This post anchors a towing frame in a socket in a truck's bed. It drops in, turns 90 degrees and is clamped by a nut. Heights are from the socket's face.

- The socket's lip is 14.5 mm thick, with 30 mm free below it. The opening is a 29.5 mm bore with a slot.
- A 12.7 x 38.1 mm grooved pin through the foot catches under the lip; its axis is at −20.85 mm.
- A washer with a 26 mm bore reaches up to 4 mm, and a 1-1/8-12 UNF nut fills 4 to 23 mm.
- A beam stands on the nut, with a 26.2 mm hole below and a 23 mm hole from 80.2 to 86.5 mm up.
- A 12.7 mm release pin crosses at 52 mm, square to the slot. It may enter only when the post is locked.
- The user must see and correct the post's angle from above.
- Emergency stop: 28 kN lift and 13.9 kN forward.
- Road salt. 8,000 a year.

Lift and forward push meet in a shank that must pass a 26 mm bore, so the steel has to be strong: quenched and tempered 42CrMo4, turned from bar and coated with zinc flake.

The shank is 25.4 mm thick. At the release pin's hole 181 mm² remain, which gives 28 kN / 181 mm² = 155 MPa in lift. With bending I estimate 350 MPa, still to be tested.

The thread stands proud of the shank, so its root, about 26 mm, does not weaken the post. It runs out at both ends and stops 1 mm below the beam, whose hole it could not enter.

Both cross holes are parallel, so the release pin lines up with the beam only when the lock pin lies across the slot. A 3 mm screwdriver slot in the tip runs the same way. The post is 120.65 mm long and ends flush with the beam's top, where the slot can be seen and reached. The tip narrows to 22.2 mm for the upper hole.

The part in FreeCAD (millimetres):

```python
"""Mounting post. Heights count from its foot, which is 34.1 mm below the socket's face."""

import FreeCAD as App
import Part
from FreeCAD import Vector

INCH = 25.4
HALF_INCH_HOLE = 13.5
PUCK_LIP = 14.5
TUBE = 2.5 * INCH
RELEASE_Z = 29
SEAT_Z = 2.25 * INCH
NUT_H = 0.75 * INCH
NUT_Z = SEAT_Z - NUT_H
WASHER_T = 4
PUCK_Z = NUT_Z - WASHER_T
POST_D, POST_L, POST_CHAMFER = INCH, SEAT_Z + TUBE, 2  # the shank is as thick as the foot
TIP_D, TIP_L, TIP_CONE = 0.875 * INCH, 8.5, 4.5
DRIVER_SLOT = 3  # wide and deep; a screwdriver turns the post by it, even under the beam
THREAD_D = 1.125 * INCH
THREAD_FROM, THREAD_TO, THREAD_LEAD = NUT_Z + 1, SEAT_Z - 1, (THREAD_D - POST_D) / 2
LOCK_D = 0.5 * INCH
LOCK_Z = PUCK_Z - PUCK_LIP - LOCK_D / 2

profile = Part.makePolygon([
    Vector(0, 0, 0),
    Vector(POST_D / 2 - POST_CHAMFER, 0, 0),
    Vector(POST_D / 2, 0, POST_CHAMFER),
    Vector(POST_D / 2, 0, THREAD_FROM),
    Vector(THREAD_D / 2, 0, THREAD_FROM + THREAD_LEAD),
    Vector(THREAD_D / 2, 0, THREAD_TO - THREAD_LEAD),
    Vector(POST_D / 2, 0, THREAD_TO),
    Vector(POST_D / 2, 0, POST_L - TIP_L - TIP_CONE),
    Vector(TIP_D / 2, 0, POST_L - TIP_L),
    Vector(TIP_D / 2, 0, POST_L - POST_CHAMFER),
    Vector(TIP_D / 2 - POST_CHAMFER, 0, POST_L),
    Vector(0, 0, POST_L),
    Vector(0, 0, 0),
])
post = Part.Face(profile).revolve(Vector(0, 0, 0), Vector(0, 0, 1), 360)

# all parallel: the slot shows how the post stands, and the release pin only enters a locked one
cuts = [
    Part.makeCylinder(LOCK_D / 2, 2 * POST_D, Vector(0, -POST_D, LOCK_Z), Vector(0, 1, 0)),
    Part.makeCylinder(HALF_INCH_HOLE / 2, 2 * POST_D, Vector(0, -POST_D, SEAT_Z + RELEASE_Z), Vector(0, 1, 0)),
    Part.makeBox(DRIVER_SLOT, 2 * POST_D, 2 * DRIVER_SLOT, Vector(-DRIVER_SLOT / 2, -POST_D, POST_L - DRIVER_SLOT)),
]

result = post.cut(cuts).removeSplitter()
Part.show(result)
```
